The fixed half of a small pneumatic slide, bolted to a machine; 1,500 a year. Datum: x from the middle, y from the rear face, z from the base, in mm.
- Two 25 mm pistons, axes x ±25, z 16, put in from the front; M27 × 1 caps behind, 26 mm glands in front, held by DIN 472 27 × 1.2 rings at y 88.
- Air to 10 bar, G1/8 ports at rear and left.
- Guide rail, seat at z 31: M5 screws from below at y 37, 52, 81; 4 mm dowels at y 44.5, 87.
- Table, 30 mm stroke: wings pass at z 34.5, legs at z 32 within x ±27.75. At the rear end of the stroke the left wing starts at y 42.5 and the front yoke at y 95; the stops' buffers give up to 3 mm more. A pocket 17 mm wide about x 41, from y 35 and up to z 55.5, clears the right stop's support.
- Stops at z 46.5, 1.7 kN each: M16 × 1 thread at x −41 from y 19.5; 6 mm button shank at x 41, face y 72.5.
- Mounting at x 0, y 24.5, 64.5: M8 from below or M6 from above.
- 4 mm switches beside the right bore.

Almost everything here runs along y: bores, switch slots, deck and the two stop supports. So I extrude the body in 6063-T6 and machine it. The section carries two ribs above the 34 mm ledges. Milling leaves a block 21 by 18 mm for the threaded stop and a lug 15 by 19 mm for the button.

The lug is hit 12.5 mm above its root. That bends it with 1,700 × 12.5 / 902 = 24 MPa, and a 3 mm radius under the struck face eases the corner.

The bores are honed in place. Each opens to 26 mm over 30 degree cones that lead the seals in. The front seat is 21 mm deep so that it takes in the front air drilling, and no seal is squeezed across that edge. Two 6 mm cross drillings join the chambers. The ring grooves leave only 0.8 mm under the deck, but they lie outside the gland's seal and hold no pressure.

The part in build123d (millimetres):

```python
"""Body."""

import math
from build123d import *

WIDTH = 104
STROKE = 30
BEVEL_W, BEVEL_H = 1.5, 2  # outer upper edge of the stop block
LEAD_IN = 0.3  # mouths of holes
DRILL_POINT = 140
REAM_STOCK, REAM_RUN_OUT = 0.2, 0.6  # the drill is this much thinner, and goes this much deeper
TAP_LEAD, TAP_ROOM = 2.5, 1.5  # pitches that the tap runs past the full thread, and the drill past the tap
M6 = (6, 1, 5)
M8 = (8, 1.25, 6.8)
STOP_THREAD = (16, 1, 15)
CAP_THREAD = (27, 1, 26)
PORT_THREAD = (9.728, 0.907, 8.8)  # G1/8, ISO 228
BODY_L = 91.5  # leaves the yoke more room than the buffer gives
DECK_Z = 31
LEDGE_X, LEDGE_Z = 29, 34
TONGUE_W, TONGUE_H = 10, 0.5
RELIEF_X, RELIEF_DEPTH = (11.5, 15), 0.5  # beside the centre rail's seat
BLOCK_W, BLOCK_L, BLOCK_Z = 21, 18, 59
LUG_W, LUG_Z = 15, 54  # takes the forward stop
LUG_ROOT_R = 3  # under the face that is struck at every stroke
RECESS = ((46, 6), (50, 8.3), (52, 11))  # right flank: x, and half its height there
SLOT_X, SLOT_PITCH, SLOT_D, SLOT_MOUTH = 43.5, 8.6, 4.2, 3.1  # C-slots for 4 mm cylinder switches, whose necks are up to 2.9 wide
REAR_HOLES = ((0, 6, 8), (40, 30, 20))  # two plain blind holes: x, z, depth
REAR_HOLE_D = 5
BORE_D, BORE_X, BORE_Z = 25, 25, 16
SEAT_D, SEAT_ANGLE = 26, 30  # each end opens out over a cone that leads the seals in
SEAT_CONE = (SEAT_D - BORE_D) / 2 / math.tan(math.radians(SEAT_ANGLE))
CAP_SEAT_L, CAP_TAP_L, CAP_MOUTH = 9.5, 5.5, 0.5  # lengths
GLAND_SEAT_L = 21  # takes in the front cross drilling, so that no seal is squeezed over its edges
CLIP_BORE_D, CLIP_BORE_L = 27, 7.5  # the gland's O-ring passes the ring's groove untouched
CLIP_Y = 88
CLIP_GROOVE_D = 28.4
CLIP_GROOVE_W = 1.3
PORT_TAP_L = 8.5  # ISO 1179-1
EXTEND_PORT = (0, 21)  # rear face: x, z
RETRACT_PORT = (-44, 10)
EXTEND_Y, RETRACT_Y = 16.5, 74  # side ports and their cross drillings
CROSS_D, CROSS_L = 6, 67.4
GALLERY_D, GALLERY = 5, (-42.5, 9)  # takes air to the front chambers
GALLERY_TAP_L = 9
GRID = 40
CENTRING_D, CENTRING_L = 12, 2.6  # H7, for 12 mm centring sleeves
ACCESS_D, ACCESS_Y = 11, 24.5
MOUNT_HEAD_Z, MOUNT_TAP_L = 26, 15  # M6 from above or M8 from below
DOWEL_PRESS = 3.97
DOWEL_HOLE_L = 6
SHOULDER_Y = 42.5
CENTRE_SCREW_Y, CENTRE_DOWEL_Y = (37, 52, 81), (44.5, 87)
CENTRE_HOLE_D = 5.5
CENTRE_HEAD_D = 10
CENTRE_HEAD_L = 5.5
STOP_X, STOP_Z, STOP_SEAT_Y = 41, 46.5, 19.5
STRIKER_T = 1.5
SHANK_D = 6
NOSE_Y = SHOULDER_Y - STRIKER_T
LUG_Y = NOSE_Y + STROKE + STRIKER_T
BORES = [(-BORE_X, BORE_Z), (BORE_X, BORE_Z)]
ACCESS_ROWS = [ACCESS_Y, ACCESS_Y + GRID]
ON_BASE = (Align.CENTER, Align.CENTER, Align.MIN)


def top(x, y, z):
    return Location((x, y, z))


def below(x, y, z):
    return Location((x, y, z), (180, 0, 0))


def rear(x, y, z):
    return Location((x, y, z), (90, 0, 0))


def front(x, y, z):
    return Location((x, y, z), (-90, 0, 0))


def left(x, y, z):
    return Location((x, y, z), (0, -90, 0))


def point_length(d):
    return d / 2 / math.tan(math.radians(DRILL_POINT / 2))


def tap_depth(thread, full):
    return round(full + TAP_LEAD * thread[1], 1)


def drill_depth(thread, full):
    return math.ceil(10 * (tap_depth(thread, full) + TAP_ROOM * thread[1])) / 10


def half_section(points):
    """A turned shape's half section, from (diameter, z) corners."""
    return Plane.XZ * Face(Wire.make_polygon([(d / 2, z) for d, z in points]))


class SteppedHole(BasePartObject):
    """A hole of (diameter, depth) steps, with a chamfered mouth; pointed if a drill ends it."""

    def __init__(self, *steps, mouth=LEAD_IN, pointed=False):
        corners, depth = [(0, 0)], mouth
        if mouth:
            corners.append((steps[0][0] + 2 * mouth, 0))
        for d, end in steps:
            corners += [(d, -depth), (d, -end)]
            depth = end
        corners.append((0, -depth - pointed * point_length(steps[-1][0])))
        super().__init__(Solid.revolve(half_section(corners), 360, Axis.Z), mode=Mode.SUBTRACT)


def tapped_hole(thread, full, mouth=LEAD_IN):
    SteppedHole((thread[0], tap_depth(thread, full)), (thread[2], drill_depth(thread, full)), mouth=mouth, pointed=True)


def reamed_hole(d, depth):
    SteppedHole((d, depth), (round(d - REAM_STOCK, 1), depth + REAM_RUN_OUT), pointed=True)


def body_outline():
    """The extruded section without its ribs and sensor slots: x, z."""
    deck = [(LEDGE_X, LEDGE_Z), (LEDGE_X, DECK_Z), (RELIEF_X[1], DECK_Z), (RELIEF_X[1], DECK_Z - RELIEF_DEPTH),
            (RELIEF_X[0], DECK_Z - RELIEF_DEPTH), (RELIEF_X[0], DECK_Z), (TONGUE_W / 2, DECK_Z), (TONGUE_W / 2, DECK_Z + TONGUE_H)]
    recess = [(x, BORE_Z - h) for x, h in RECESS[::-1]] + [(x, BORE_Z + h) for x, h in RECESS]
    return [(-WIDTH / 2, 0), (WIDTH / 2, 0), *recess, (WIDTH / 2, LEDGE_Z), *deck, *[(-x, z) for x, z in deck[::-1]], (-WIDTH / 2, LEDGE_Z)]


def block_outline():
    x = -WIDTH / 2
    return [(x, LEDGE_Z), (x + BLOCK_W, LEDGE_Z), (x + BLOCK_W, BLOCK_Z), (x + BEVEL_W, BLOCK_Z), (x, BLOCK_Z - BEVEL_H)]


with BuildPart() as body:
    with BuildSketch(Plane.XZ):
        Polygon(*body_outline(), align=None)
        with Locations((SLOT_X, BORE_Z)), GridLocations(0, SLOT_PITCH, 1, 2):
            Circle(SLOT_D / 2, mode=Mode.SUBTRACT)
            Rectangle(SLOT_D, SLOT_MOUTH, align=(Align.MIN, Align.CENTER), mode=Mode.SUBTRACT)
    extrude(amount=-BODY_L)

    # Stop block and lug: what is left of the section's two ribs
    with BuildSketch(Plane.XZ.offset(-STOP_SEAT_Y)):
        Polygon(*block_outline(), align=None)
    extrude(amount=-BLOCK_L)
    with Locations((STOP_X, (LUG_Y + BODY_L) / 2, LEDGE_Z)):
        Box(LUG_W, BODY_L - LUG_Y, LUG_Z - LEDGE_Z, align=ON_BASE)
    fillet(body.edges().sort_by_distance((STOP_X, LUG_Y, LEDGE_Z))[0], LUG_ROOT_R)
    with Locations(rear(-STOP_X, STOP_SEAT_Y, STOP_Z)):
        SteppedHole((STOP_THREAD[0], BLOCK_L))
    with Locations(rear(STOP_X, LUG_Y, STOP_Z)):
        SteppedHole((SHANK_D, BODY_L - LUG_Y))

    # Bores, with the cap's thread at the rear and the gland's seat and ring groove at the front
    tapped, seat, mouth = tap_depth(CAP_THREAD, CAP_TAP_L), BODY_L - GLAND_SEAT_L, BODY_L - CLIP_BORE_L
    bore = [(0, 0), (CAP_THREAD[0] + 2 * CAP_MOUTH, 0), (CAP_THREAD[0], CAP_MOUTH), (CAP_THREAD[0], tapped), (SEAT_D, tapped),
            (SEAT_D, CAP_SEAT_L), (BORE_D, CAP_SEAT_L + SEAT_CONE), (BORE_D, seat - SEAT_CONE), (SEAT_D, seat), (SEAT_D, mouth - SEAT_CONE),
            (CLIP_BORE_D, mouth), (CLIP_BORE_D, CLIP_Y), (CLIP_GROOVE_D, CLIP_Y), (CLIP_GROOVE_D, CLIP_Y + CLIP_GROOVE_W),
            (CLIP_BORE_D, CLIP_Y + CLIP_GROOVE_W), (CLIP_BORE_D, BODY_L - CAP_MOUTH), (CLIP_BORE_D + 2 * CAP_MOUTH, BODY_L), (0, BODY_L)]
    for x, z in BORES:
        revolve(front(x, 0, z) * half_section(bore), Axis((x, 0, z), (0, 1, 0)), mode=Mode.SUBTRACT)

    # G1/8 ports: the rear pair, and a side pair whose drillings join both bores
    side_ports = [left(-WIDTH / 2, EXTEND_Y, EXTEND_PORT[1]), left(-WIDTH / 2, RETRACT_Y, RETRACT_PORT[1])]
    with Locations(*[rear(x, 0, z) for x, z in (EXTEND_PORT, RETRACT_PORT)], *side_ports):
        tapped_hole(PORT_THREAD, PORT_TAP_L)
    with Locations(*side_ports):
        SteppedHole((CROSS_D, CROSS_L), mouth=0, pointed=True)
    with Locations(rear(EXTEND_PORT[0], 0, EXTEND_PORT[1])):
        SteppedHole((GALLERY_D, EXTEND_Y), mouth=0, pointed=True)
    with Locations(front(GALLERY[0], BODY_L, GALLERY[1])):
        SteppedHole((GALLERY_D, BODY_L - 1), mouth=0)
        tapped_hole(M6, GALLERY_TAP_L)
    for x, z, depth in REAR_HOLES:
        with Locations(rear(x, 0, z)):
            SteppedHole((REAR_HOLE_D, depth), pointed=True)

    # Centre rail's screws and dowels, and the two mounting holes
    tongue = DECK_Z + TONGUE_H
    with Locations(*[below(0, y, 0) for y in CENTRE_SCREW_Y]):
        SteppedHole((CENTRE_HEAD_D, CENTRE_HEAD_L), (CENTRE_HOLE_D, tongue))
    with Locations(*[top(0, y, tongue) for y in CENTRE_DOWEL_Y]):
        reamed_hole(DOWEL_PRESS, DOWEL_HOLE_L)
    with Locations(*[top(0, y, tongue) for y in ACCESS_ROWS]):
        SteppedHole((ACCESS_D, tongue - MOUNT_HEAD_Z), mouth=0)
    with Locations(*[below(0, y, 0) for y in ACCESS_ROWS]):
        SteppedHole((CENTRING_D, CENTRING_L), (M8[0], tap_depth(M8, MOUNT_TAP_L)), (M8[2], tongue))

result = body.part
```
